- Joins a robot's roll reducer to the wrist body and holds two bearings of a shaft on the same axis. It sits 1 m ahead of the elbow, whose drive has little to spare.
- Datum: the reducer's output face. Distances run toward the tool.
- Reducer: 169.98 hub, standing 6 proud of its fixed case. Eight M10 screws, class 12.9, come through it on a 135 circle, first at 22.5°.
- Wrist body: joint face at 45, 208 across; bore 90, 28 deep, then 92 across. Eight M10 screws on a 180 circle at ±30, ±70, ±100 and ±165°. Two 8 mm dowels on a 188 circle at 0 and 180°.
- Bearings 35 × 62 × 14, from 0 to 14 and 142 to 156. A gear's ring turns beyond 156.
- Torque 980 N m, peak 2,450. A 6 mm gauge pin sets the zero position from the side, at 14 and 90°.
- Yearly: 200.

Weight and threads pull in opposite directions here. The piece has about 1.8 dm³: 5 kg in aluminium against 14 in steel, which would put about 90 N m more on the elbow. Among the aluminium alloys 7075-T6 is strong enough for M10 threads, 18 and 22 mm deep, to hold hard-tightened screws.

The reducer joint works by friction. The peak asks 2,450 / 0.0675 = 36 kN; eight screws at 45 kN and a friction of 0.15 give 54.

Everything lies on one axis, so it is turned from bar. A 4 mm recess centres the reducer's hub and stays 2 mm off the fixed case. The flange is 208 across. An 89.98 spigot, 25 long, centres the wrist body. Beyond it an 86 mm snout reaches inside to the second bearing, 3 mm clear all round. The bore between the bearings is 56, which leaves a shoulder for each.

CAD program (CadQuery, mm):

```python
"""Wrist adapter. z runs toward the tool, and the reducer's output face lies at z = 970."""

import math
import cadquery as cq

PITCH = {8: 1.25, 10: 1.5, 12: 1.75}  # ISO 261 coarse
SLIP = 0.02  # off a spigot that slides into its pilot bore (h7)
LEAD_IN = 0.5  # chamfer on turned edges

J4_FACE = 970
BODY_FACE = 1015
START, END = 966, 1126
FLANGE_R = 208 / 2
SPIGOT_R = (90 - SLIP) / 2


def polar(r, angle):
    return r * math.cos(math.radians(angle)), r * math.sin(math.radians(angle))


def ring(count, circle, start=0):
    return [polar(circle / 2, start + 360 * k / count) for k in range(count)]


BODY_SPOTS = [polar(90, s * a) for a in (30, 70, 100, 165) for s in (-1, 1)]
BODY_DOWELS = [polar(94, a) for a in (0, 180)]
CARRIER_SPOTS = ring(8, 135, 22.5)


def drilled(level, spots, d, depth):
    """Round cutters along z from a level; a negative depth runs down."""
    return cq.Workplane("XY", origin=(0, 0, level)).pushPoints(spots).circle(d / 2).extrude(depth)


def tapped(level, spots, size, depth):
    """Under a blind thread the tap drill runs on for three pitches."""
    core = round(size - PITCH[size] + 0.001, 1)
    run_on = math.copysign(3 * PITCH[size], depth)
    return drilled(level, spots, size, depth).union(drilled(level, spots, core, depth + run_on))


# The corners (r, z) of the outside and the bore, with the lead-in chamfers
outside = [
    (FLANGE_R - LEAD_IN, START), (FLANGE_R, START + LEAD_IN),
    (FLANGE_R, BODY_FACE - LEAD_IN), (FLANGE_R - LEAD_IN, BODY_FACE),
    (SPIGOT_R, BODY_FACE), (SPIGOT_R, 1040 - LEAD_IN), (SPIGOT_R - LEAD_IN, 1040),
    (43, 1040), (43, END - LEAD_IN), (43 - LEAD_IN, END),
]
inside = [
    (85 + LEAD_IN, START), (85, START + LEAD_IN), (85, J4_FACE),
    (31 + LEAD_IN, J4_FACE), (31, J4_FACE + LEAD_IN), (31, 984),
    (28 + LEAD_IN, 984), (28, 984 + LEAD_IN), (28, 1112 - LEAD_IN), (28 + LEAD_IN, 1112),
    (31, 1112), (31, END - LEAD_IN), (31 + LEAD_IN, END),
]
adapter = cq.Workplane("XZ").polyline(outside + inside[::-1]).close().revolve(360, (0, 0), (0, 1))

# One of the two holes, on either side of a joint, that the setting gauge's pins enter when an axis is mastered
zero_hole = cq.Workplane("XZ", origin=(0, FLANGE_R, 984)).circle(6 / 2).extrude(8 + 0.8)

result = (
    adapter
    .cut(tapped(BODY_FACE, BODY_SPOTS, 10, -22))
    .cut(drilled(BODY_FACE, BODY_DOWELS, 8, -(11 + 0.8)))
    .cut(tapped(J4_FACE, CARRIER_SPOTS, 10, 18))
    .cut(zero_hole)
)
```
